- This piece joins the two legs of a sign's leaf at the top and carries most of the hinge screws.
- Datum: middle of the leaf's top edge, with which the rail is flush.
- Legs: inner faces 532 mm apart, 21 mm thick, to finish flush front and back.
- Each end takes two 8 × 30 dowels at mid-thickness, 14 and 30 mm down, half their length in the rail.
- From the back, 18 mm down: 4 mm hinge screws at 115, 175 and 235 mm either side of the middle, biting 17 mm.
- From the back, 20 mm down: 3.5 mm panel screws 40 mm either side, biting 14 mm.
- The lower rail starts 702 mm down; at least 600 mm must stay clear between them.
- Load: a hand leaning with 100 N at mid-span; the leaf leans 18°.
- Outdoors in rain. Yearly need: 4,000.

Up to 102 mm of width is free here, but the load needs little of it. I use pine 40 mm wide and 21 mm thick, cut to 532 mm. With 100 N at mid-span and the leaf leaning, bending both ways adds up to 2.3 + 1.4 = 3.7 MPa. The dowels set the width: below the lower hole, 6 mm of wood remains.

Both ends are cut square and bored 16 mm deep for the dowels, which leaves a little room for glue. The eight pilots in the back are 2.5 mm across and 17.5 mm deep, so they stop 3.5 mm short of the visible face. The outermost hinge pilots are 31 mm from the rail's ends, beyond the bottoms of the dowel holes, so screws and dowels never meet. The long edges have a 2 mm radius. Sawing and jig drilling shape the whole piece. Bare pine would not last in the rain, so the glued frame gets a teak-coloured exterior wood stain all over before the panel goes on.

CAD program (CadQuery, mm):

```python
"""Top rail. The origin is the middle of the piece, 20 mm below the leaf's top edge; the back faces -X."""

import cadquery as cq

WIDTH = 620
THICK, EASE = 21, 2  # planed timber and the radius of its long edges
LEG_W, TOP_RAIL_W = 44, 40
RAIL_L = WIDTH - 2 * LEG_W
TOP_RAIL_Z = -TOP_RAIL_W / 2
DOWEL_D = 8
DOWEL_DEPTH = 16
TOP_DOWEL_ZS = (-14, -30)
PILOT_D = 2.5
PILOT_DEPTH = 17.5
LEG_SCREW_Y = 295
TOP_SCREW_YS = (-40, 40)  # between the hinges
HINGE_HOLES = 4
HINGE_HOLE_PITCH = 60
HINGE_HOLE_Z = -18
HINGE_SCREW_YS = sorted(side * (LEG_SCREW_Y - i * HINGE_HOLE_PITCH) for side in (-1, 1) for i in range(HINGE_HOLES))

dowels = [(0, z - TOP_RAIL_Z) for z in TOP_DOWEL_ZS]
pilots = ([(y, 0) for y in TOP_SCREW_YS]
          + [(y, HINGE_HOLE_Z - TOP_RAIL_Z) for y in HINGE_SCREW_YS if abs(y) < RAIL_L / 2])

result = cq.Workplane("XY").box(THICK, RAIL_L, TOP_RAIL_W).edges("|Y").fillet(EASE)

for end in (-1, 1):
    result = result.cut(
        cq.Workplane("XZ", origin=(0, end * RAIL_L / 2, 0))
        .pushPoints(dowels)
        .circle(DOWEL_D / 2)
        .extrude(end * DOWEL_DEPTH)
    )

# Holes for the screws that enter the back
result = result.cut(
    cq.Workplane("YZ", origin=(-THICK / 2, 0, 0))
    .pushPoints(pilots)
    .circle(PILOT_D / 2)
    .extrude(PILOT_DEPTH)
)
```
